Power transistors in a sealed supply give their heat to an earthed aluminium cover. This part fills the gap between each transistor and the cover.

- The transistor's case, a TO-247, is 15.9 × 21 mm. Its metal back is about 13.5 × 16.5 mm and may stand at 400 V; at least 3 mm of surface path to the cover is needed.
- The gap is 1.4 mm, and up to 1.6 mm where the cover bows.
- Each transistor loses up to 10 W; no more than 20 K may be lost across the gap.
- The closest transistors sit side by side on 24 mm centres. An insulating film is cut to fit round the parts and needs webs of 3 mm or more between them.
- Fifteen go into each supply: 300,000 a year.

A gap that varies by 0.2 mm calls for something soft, and a live metal back for an insulator. Filled silicone sheet of 3 W/mK is both. At 2 mm thick it is squeezed 30% in the nominal gap and still 20% at 1.6 mm.

Through the metal back's own area the drop is 10 × 0.0014 / (3 × 0.0135 × 0.0165) = 21 K, or 24 K at the wider gap. Sheet of 3 W/mK thus misses the limit of 20 K by up to 4 K. Before the pad is made, the sheet must change to an equally soft one of 5 W/mK, in the same sizes: that gives 13 K, or 14 K at the wider gap.

The pad measures 20 × 25 mm and so stands 2 mm past the case all round, and at least as far past the metal. With the 1.4 mm edge that makes a surface path of at least 3.4 mm. On 24 mm centres it leaves a 4 mm web of film. A plain rectangle with 1 mm corners is cut on a steel-rule die, which suits soft sheet in this number.

CAD program (CadQuery, mm):

```python
"""Device pad."""

import cadquery as cq

PAD_T = 2
PAD_SIZE = (20, 25)


result = (
    cq.Workplane("XY")
    .rect(*PAD_SIZE)
    .extrude(PAD_T)
    .edges("|Z")
    .fillet(1)
)
```
